When a 160 A, 400 V breaker opens on a short circuit of up to 25 kA, a stack of eight plates in each pole must draw in the arc, split it and cool it. Design the plate.

- Datum: the middle of the stack's open edge. Depth runs from there toward the gas vents.
- A contact arm 5 mm wide lifts within the stack, on the centre line. Its end reaches 9 mm deep.
- Plates lie at 4 mm pitch.
- An insulating wall 1.5 mm thick stands on each side, inner faces 24.2 mm apart. It has one slot for each plate, 8.1 × 1.6 mm, centred 8.9 mm deep. The plates must hold the two walls together.
- The room is 29.4 mm wide and 18.0 mm deep.
- Indoors, some dust.
- 24 in each breaker, 1.2 million a year.

Steel does the first job. It draws in the arc's magnetic field, so the arc is pulled off the contacts and into the plate's notch. Copper would not attract it.

The notch is 12.6 mm wide at the open edge and narrows to a root 13.6 mm deep. The arm's end passes with about 1.9 mm free on each side, and the root lies more than 4 mm beyond it, so the arc has somewhere to run.

Sheet of 1.5 mm fits the slots and leaves 2.5 mm between plates. Eight plates make nine short arcs out of one, and each needs its own voltage at its two ends.

A tab 8 mm wide on each side passes through the wall and stands out by 0.9 mm. Its end is then spread to 8.8 mm, wider than the slot, so the stack holds together without other parts. At 29.0 mm overall it still fits the room.

At 1.2 million a year the plate is blanked in one piece. Zinc plating keeps off rust.

CAD program (build123d, mm):

```python
"""Arc plate, drawn with its tabs already spread.

The origin is the middle of one face, 8.9 mm deep from the open edge; y runs toward the gas vents.
CHUTE_Y is counted from the breaker's load end, and only its difference, the plate's depth, is used.
"""

from build123d import *

SIDES = (-1, 1)
CHUTE_Y = (132, 149.8)
CHUTE_HALF = 12.1
FIBRE_T = 1.5
TAB_L = 8
TAB_PROUD, TAB_SPREAD = 0.9, 0.8
STEEL_T = 1.5
CUT = Mode.SUBTRACT


def outline(*corners):
    """A face from its corners; a third number rounds that corner."""
    with BuildSketch() as sketch:
        Polygon(*[c[:2] for c in corners], align=None)
        for x, y, r in [c for c in corners if len(c) == 3 and c[2]]:
            fillet(sketch.vertices().sort_by_distance((x, y, 0))[0], r)
    return sketch.face()


def rect(x0, x1, y0, y1, r=0):
    (x0, x1), (y0, y1) = sorted((x0, x1)), sorted((y0, y1))
    return outline((x0, y0, r), (x1, y0, r), (x1, y1, r), (x0, y1, r))


def tile(x, y, w, h, r=0):
    return rect(x - w / 2, x + w / 2, y - h / 2, y + h / 2, r)


spread = TAB_SPREAD

x, y = CHUTE_HALF, (CHUTE_Y[1] - CHUTE_Y[0]) / 2
with BuildPart() as plate:
    with BuildSketch():
        add(outline((-x, -y, 1), (x, -y, 1), (x, y, 4), (-x, y, 4)))
        Rectangle(2 * (x + FIBRE_T), TAB_L)
        add([tile(s * (x + FIBRE_T + TAB_PROUD / 2), 0, TAB_PROUD, TAB_L + spread) for s in SIDES])
        add(outline((-6.5, -y - 1), (6.5, -y - 1), (4, 2, 2), (0, 5, 1), (-4, 2, 2)), mode=CUT)
    extrude(amount=STEEL_T)

result = plate.part
```
